Where two robot links are clamped together, a narrow gap remains on each side of the clamp. It lets in grinding dust and splashed water.

- The gap is 1.0 mm wide, between the clamp's flat side and a flat face opposite.
- The clamp's side reaches from 117 to 147 mm diameter. A rubber cover lies over it at 147 mm.
- The part is a closed ring. It waits stretched over a 151 mm housing while the links are joined, then settles behind a flange lip of 122 mm diameter.
- At some places the face opposite is a thin, loose plastic ring. The part must press it lightly and evenly, because that ring slides on a turning housing.
- The clamp is opened for service, and the part is used again or cheaply replaced.
- 30,000 are needed a year.

The pressure has to be low, or the plastic ring would drag and wear. Foam gives that where solid rubber wouldn't. At 1.5 mm thick in a 1.0 mm gap it is squeezed by a third, which also takes up small errors in the clamp's position.

The bore is 123 mm, which clears the 122 mm lip by 0.5 mm all round. Over the housing the ring stretches by 23%, which foam allows. The outside is 147 mm, level with the clamp, so the rubber cover lies flat across both. That leaves a sealing face 12 mm wide.

The ring is flat and plain, and a steel-rule die cuts it from sheet. At this price a depot can throw away a torn one.

The part in CadQuery (millimetres):

```python
"""Large foam seal."""

import cadquery as cq

band = 14
lip = 61
clamp = 73.5
CLAMP_WIDTH = 12
inner = lip + 0.5
outer = clamp
height = (band - CLAMP_WIDTH) / 2 + 0.5

ring = cq.Workplane("XY").circle(outer).circle(inner).extrude(height)

result = ring
```
